This is the middle section of a rover's wheel drive, between a rear cap and a gear housing. Measured from its rear face toward the wheel, it is 52 mm long, and each neighbour enters it with an 88 mm pilot, 5 mm long. Six M4 screws on a 96 mm circle clamp the stack. It holds an 85 mm stator at 34 to 46 mm, whose windings stand 3 mm out at both ends, and a 10 × 22 × 6 mm rotor bearing at 24 to 30 mm with a 1 mm spring behind it. A 46 mm brake lies at 7 to 21 mm, on three M3 screws on a 38 mm circle. Motor leads run to the rear. The rotor is already in the gear housing when this section slides on, and its magnets pull hard; two 4 mm pins on the 96 mm circle, 90° and 210° round from one of the screws, stand 20 mm out of the gear housing. Wheel loads bring 102 N m of bending and 54 N m of torque. Eight a year.

Stator and bearing must share one axis, or the rotor rubs. I turn the section from 6061-T6 and cut the front pilot bore, stator seat and bearing seat from the front in one chucking.

Outside it is 106 mm, which leaves a 9 mm wall for the M4 holes. Bending stress is only 102,000 × 53/3.25 million = 1.7 MPa, so the screws set the wall, not strength. Friction carries the torque: at 0.15 each screw needs 1.25 kN of preload.

A 9 mm web carries the bearing in front and the brake behind. Six 16 mm windows in it pass the motor leads and save weight.

Two blind 4.2 mm holes run over the pins. The pins enter when the section is still 20 mm back, and the magnets reach the stator at 12 mm. It is therefore guided 8 mm before they pull.

It is anodised, with the seats masked.

The part in FreeCAD (millimetres):

```python
"""Motor housing. z runs toward the wheel, and the rear face lies at z = 8."""

import math
import FreeCAD as App
import Part
from FreeCAD import Vector

DRIVE_D = 106
MOTOR_Z = 8
GEAR_Z = 60
EDGE = 0.5
SLIP = 0.02
PILOT_D = 88
CASE_PCD = 96
CASE_SCREWS = 6
BRAKE_PCD = 38
WEB_Z, WEB_END_Z, WINDOW_D, WINDOW_PCD = 29, 38, 16, 66
STATOR_D = 85
STATOR_Z = 42
STACK_L = 12
GUIDE_OUT = 20
GUIDE_HOLE = 4.2
REAR_BEARING, REAR_BEARING_Z = (10, 22, 6), 32  # 6900
CLEAR = {3: 3.4, 4: 4.5, 5: 5.5, 6: 6.6, 8: 9}


def sin(a):
    return math.sin(math.radians(a))


def cos(a):
    return math.cos(math.radians(a))


def polar(r, a):
    return (r * cos(a), r * sin(a))


def bolt_circle(pcd, count, first=0):
    return [polar(pcd / 2, first + 360 * k / count) for k in range(count)]


def chamfered(profile):
    """Corners (diameter, z) or (diameter, z, chamfer) of a turned outline, as points in the XZ plane."""
    points = [Vector(p[0] / 2, 0, p[1]) for p in profile]
    out = []
    for k, (p, corner) in enumerate(zip(points, profile)):
        if len(corner) > 2:
            for i in (-1, 1):
                direction = points[(k + i) % len(points)] - p
                direction.normalize()
                out.append(p + direction * corner[2])
        else:
            out.append(p)
    return out


def half_section(profile):
    points = chamfered(profile)
    return Part.Face(Part.makePolygon(points + points[:1]))


def turned(profile):
    return half_section(profile).revolve(Vector(0, 0, 0), Vector(0, 0, 1), 360)


def rods(points, d, height):
    return [Part.makeCylinder(d / 2, height, Vector(x, y, 0)) for x, y in points]


def blind_hole(d, depth):
    """Drilled hole that goes down from z = 0 and ends in the drill's point."""
    return turned([(0, 0), (d, 0), (d, -depth), (0, -depth - 0.18 * d)])


CASE_HOLES = bolt_circle(CASE_PCD, CASE_SCREWS)
GUIDES = [polar(CASE_PCD / 2, a) for a in (90, 210)]
BRAKE_HOLES = bolt_circle(BRAKE_PCD, 3, 60)
WINDOWS = bolt_circle(WINDOW_PCD, 6)
WAVE_SPRING_H = 1  # the spring's height as fitted
STACK_END_Z, WINDING_ROOM_D = STATOR_Z + STACK_L, STATOR_D - 3
MOTOR_HOUSING = [(PILOT_D, MOTOR_Z, EDGE), (DRIVE_D, MOTOR_Z, EDGE), (DRIVE_D, GEAR_Z, EDGE), (PILOT_D, GEAR_Z, EDGE), (PILOT_D, STACK_END_Z + EDGE),
                 (STATOR_D, STACK_END_Z + EDGE, EDGE), (STATOR_D, STATOR_Z), (WINDING_ROOM_D, STATOR_Z), (WINDING_ROOM_D, WEB_END_Z), (REAR_BEARING[1] + SLIP, WEB_END_Z, EDGE),
                 (REAR_BEARING[1] + SLIP, REAR_BEARING_Z - WAVE_SPRING_H), (18, REAR_BEARING_Z - WAVE_SPRING_H), (18, WEB_Z), (PILOT_D, WEB_Z)]

housing = turned(MOTOR_HOUSING)
housing = housing.cut(rods(CASE_HOLES, CLEAR[4], GEAR_Z) + rods(WINDOWS, WINDOW_D, WEB_END_Z) + rods(BRAKE_HOLES, 3, GEAR_Z))
guide_hole = blind_hole(GUIDE_HOLE, GUIDE_OUT + 1)
housing = housing.cut([guide_hole.translated(Vector(x, y, GEAR_Z)) for x, y in GUIDES])

result = housing
Part.show(result)
```
